- The duct round a 3,500 rpm fan, and the backbone of a firefighting robot's barrel.
- Datum: the inlet rim's plane, x along the air.
- The inlet flare, 620 mm inside, ends at x 203.7.
- Blade tips reach radius 305 round x 344.
- Seven welded vanes reach radius 309.9 between x 505 and 700. They carry the motor.
- A muzzle tube, 630.2 inside, starts at x 880 and goes over the outside.
- On the right side, two round fittings of 53.8 mm enter at x 575, 4.5° above and 8.5° below the horizontal. A drain hose in a grommet for a 20 mm hole enters at x 520, 2° below it.
- Two cross plates at x 246 and 344 carry the barrel on its tilt pivots, and two rams tilt and hold it by four plates welded to the shell at x 639 and 731. Loads: 1.1 kN fan thrust, 1.6 kN jet recoil and 3.8 kN hose drag.
- Wet, sooty air. 30 a year.

The shell must stay round near the blades, with only 5 mm of gap at the tips' corners, and most of the barrel is welded to it. I use 5 mm S235: stiff enough to hold its shape between the cross plates, and thick enough to weld vanes and brackets to without burning through.

At 30 a year a rolled sheet beats any tube of this size. The blank is π × 625 = 1,963 mm by 706 mm, laser-cut and rolled to 630 outside and 620 inside. It is strapped round the vanes while its seam is still open, which closes the 0.1 mm gap and lets the vanes set the roundness. The seam is then welded along the bottom, and ground flush outside where the cross plates and the muzzle tube sit on it.

It runs from x 203.7, where it meets the flare at the same bore, to x 910. The last 30 mm lie inside the muzzle tube as a lap for the weld. Two 54 mm holes and one of 20 mm are drilled after rolling, so that they stay round and in place.

The part in FreeCAD (millimetres):

```python
"""Fan shell. z runs with the air from the inlet rim's plane, and is the brief's x; here x points left and y up."""

import math
import FreeCAD as App
import Part
from FreeCAD import Vector

LARGE_BOSS_D = 54
DUCT_R = 310
DUCT_T = 5
SEAM = 880
SEAM_LAP = 30
SHELL_R = DUCT_R + DUCT_T
BELL_R = 250
BELL_ANGLE = 53
BELL_KNEE = 20
FLARE_L = round(BELL_R * math.sin(math.radians(BELL_ANGLE)) + BELL_KNEE * (1 - math.sin(math.radians(BELL_ANGLE))), 1)
PORT_X = 575
PORT_ANGLE = 182
PORT_SPREAD = 6.5
DRAIN_X = 520
GROMMET_HOLE = 20


def polar(r, angle):
    return r * math.cos(math.radians(angle)), r * math.sin(math.radians(angle))


SIDES = (-1, 1)  # upper, lower hole

PORT_ANGLES = [PORT_ANGLE + j * PORT_SPREAD for j in SIDES]
SHELL_HOLES = [*[(angle, PORT_X, LARGE_BOSS_D) for angle in PORT_ANGLES], (PORT_ANGLE, DRAIN_X, GROMMET_HOLE)]
outer = SHELL_R
thickness = DUCT_T
start = FLARE_L
end = SEAM + SEAM_LAP
holes = SHELL_HOLES

part = Part.makeCylinder(outer, end - start, Vector(0, 0, start))
part = part.cut(Part.makeCylinder(outer - thickness, end - start, Vector(0, 0, start)))
for angle, z, d in holes:
    point = Vector(*polar(outer + thickness, angle), z)
    inward = Vector(*polar(-1, angle), 0)
    part = part.cut(Part.makeCylinder(d / 2, 3 * thickness, point, inward))

result = part
Part.show(result)
```
